- Keeps a vertical air duct open between two layers of a transformer coil, and carries the pressure of the turns wound over it.
- Duct: 10 mm between the layers' faces.
- Coil: 440 mm tall, with 420 mm of conductor centred in it.
- Neighbouring sticks usually stand 45 mm apart, centre to centre; block as little air as possible.
- Conductors and thin insulating sheets bear on it, so no sharp edges.
- Heat: 220 °C insulation class; soaked in varnish and baked.
- Quantity: 33,600 a year.

At 33,600 a year, a stick should need only one cut. It is sawn to 440 mm from pultruded glass-reinforced profile, whose fibres run along its length. The resin must be certified for the 220 °C class; ordinary grades will not do.

The section is 10 mm deep to set the duct, and 10 mm wide at the faces that bear on the layers, 8 mm of it flat. Between those faces a groove in each side narrows it to a 6 mm waist. The grooves open about 15 mm² more to the air without narrowing the bearing faces. Corners of 1 mm radius protect the sheet and conductor.

At 45 mm pitch, 35 mm of duct stays open between sticks. The full coil height supports the end margins as well as the conductor.

The part in OpenSCAD (millimetres):

```openscad
// Duct stick.

$fn = 96;

WINDING_HEIGHT = 420;
MARGIN = 10;
COIL_HEIGHT = WINDING_HEIGHT + 2 * MARGIN;
DUCT = 10;
STICK_WIDTH = 10;
STICK_WAIST = 6;
STICK_CORNER = 1;

groove = DUCT / 4;

// dog-bone section
module section() {
    difference() {
        offset(r = STICK_CORNER)
            square([DUCT - 2 * STICK_CORNER, STICK_WIDTH - 2 * STICK_CORNER], center = true);
        for (side = [-1, 1])
            translate([0, side * (STICK_WAIST / 2 + groove)])
                circle(r = groove);
    }
}

linear_extrude(height = COIL_HEIGHT, center = true)
    section();
```
